A robot's shoulder gearbox needs an oil-tight cover that also carries its motor; 1,600 are needed a year. The joint's axis is horizontal. Measured from the reducer's outer face, a 270 mm spigot stands 12 mm proud, and gears turn inside a 230 mm circle up to 21 mm out. The reducer's flange is 325 mm across, with sixteen M12 screws on a 304 mm circle that must clamp cover and reducer to the frame together. The motor's mounting face has to lie 81 mm out for its pinion to mesh. The motor has a 130 mm spigot, a 176 mm square flange and four M12 screws on a 200 mm circle, weighs 29 kg and gives up to 50 N m. A fitter must be able to fill, check and drain the oil with the motor in place.

The cover has to line the motor up with the reducer and keep oil in. Ductile iron, sand cast flange down over one core, gives the hollow shape cheaply; both faces, pilots and holes are then machined.

The core leaves a room about 242 mm across, some 6 mm clear of the gears all round. Its roof starts 46 mm out, so 35 mm of iron lies under the motor. That takes M12 threads 24 mm deep and still leaves about 4 mm beyond the drill tips, so no screw hole leaks.

The flange is 24 mm thick, with 20 mm screw seats sunk 6 mm into it. Three M16 × 1.5 oil ports sit 110 mm from the axis, a quarter turn apart, for drain, level and filler. The motor's flats end at 88 mm, so the plugs stay within reach. The hub's side leans 2° to leave the mould.

The model, in CadQuery:

```python
"""Gearbox cover."""

import math
import cadquery as cq

LEAD_IN = 0.8
DRILL_POINT, TAP_RUN_OUT = 140, 3  # degrees; pitches drilled beyond a thread

FLANGE_D, PILOT_D, PILOT_DEPTH = 325, 270, 13
CASE_SCREWS, CASE_SCREW_CIRCLE = 16, 152
MOTOR_SPIGOT_D, MOTOR_SCREW_CIRCLE = 130, 100
COVER_FLANGE, COVER_HIGH, COVER_HUB_R, COVER_ROOM_R, COVER_ROOM, COVER_SPOT, OIL_PORT = 24, 81, 133, 121, 46, 6, 110
COVER_RIB_TOP = 44


def tapped(d, pitch, depth):
    """The tool for a tapped hole, which goes down from the origin."""
    drill = round((d - pitch) * 10 + 0.01) / 10
    drilled = depth + TAP_RUN_OUT * pitch
    tip = drilled + drill / 2 / math.tan(math.radians(DRILL_POINT / 2))
    return (
        cq.Workplane("XZ")
        .polyline([(0, 0), (d / 2, 0), (d / 2, -depth), (drill / 2, -depth), (drill / 2, -drilled), (0, -tip)])
        .close()
        .revolve(360, (0, 0), (0, 1))
        .val()
    )


def gearbox_cover_casting():
    flange = (
        cq.Workplane("XY", origin=(0, 0, -6))
        .circle(FLANGE_D / 2 + 3)
        .extrude(COVER_FLANGE + 6, taper=1.5)
        .faces(">Z").edges().fillet(3)
    )
    hub = cq.Workplane("XY", origin=(0, 0, 10)).circle(COVER_HUB_R + 2).extrude(COVER_HIGH - 10, taper=2)
    rib = (
        cq.Workplane("XY", origin=(139, 0, 10))
        .sketch().rect(38, 22).vertices().fillet(6).finalize()
        .extrude(COVER_RIB_TOP - 10, taper=3)
        .faces(">Z").edges().fillet(3)
    )
    room = (
        cq.Workplane("XY", origin=(0, 0, -8))
        .circle(COVER_ROOM_R + 1)
        .extrude(COVER_ROOM + 8, taper=2)
        .faces(">Z").edges().fillet(5)
    )
    reach = COVER_HUB_R + 3
    foot = cq.selectors.BoxSelector(
        (-reach, -reach, COVER_FLANGE - 1), (reach, reach, COVER_FLANGE + 1), boundingbox=True
    )
    return (
        flange.union(hub)
        .edges(foot).fillet(4)
        .union(rib)
        .union(rib.rotate((0, 0, 0), (0, 0, 1), 180))
        .cut(cq.Workplane("XY").circle(200).extrude(-10))
        .cut(room)
    )


top = cq.Workplane("XY", origin=(0, 0, COVER_HIGH))

# reducer pilot and motor seat
cover = (
    gearbox_cover_casting()
    .cut(cq.Workplane("XY").circle(PILOT_D / 2).extrude(PILOT_DEPTH))
    .cut(top.circle(MOTOR_SPIGOT_D / 2).extrude(-(COVER_HIGH - COVER_ROOM + 1)))
)
cover = cover.faces("<Z").edges(cq.selectors.RadiusNthSelector(0)).chamfer(LEAD_IN)
cover = cover.faces(">Z").edges(cq.selectors.RadiusNthSelector(0)).chamfer(LEAD_IN)

# case screws and their seats
cover = (
    cover.copyWorkplane(cq.Workplane("XY", origin=(0, 0, COVER_FLANGE)))
    .polarArray(CASE_SCREW_CIRCLE, 180 / CASE_SCREWS, 360, CASE_SCREWS)
    .cboreHole(13, 20, COVER_SPOT)
)

# motor screws
motor_screw = tapped(12, 1.75, 24)
cover = (
    cover.copyWorkplane(top)
    .polarArray(MOTOR_SCREW_CIRCLE, 45, 360, 4)
    .eachpoint(lambda loc: motor_screw.moved(loc), True, combine="cut")
)

# drain, level and filler
oil_plug = tapped(16, 1.5, 16)
cover = (
    cover.copyWorkplane(top)
    .polarArray(OIL_PORT, 0, 180, 3)
    .eachpoint(lambda loc: oil_plug.moved(loc), True, combine="cut")
)
cover = cover.copyWorkplane(top).polarArray(OIL_PORT, 0, 180, 3).hole(10, 44)

result = cover
```
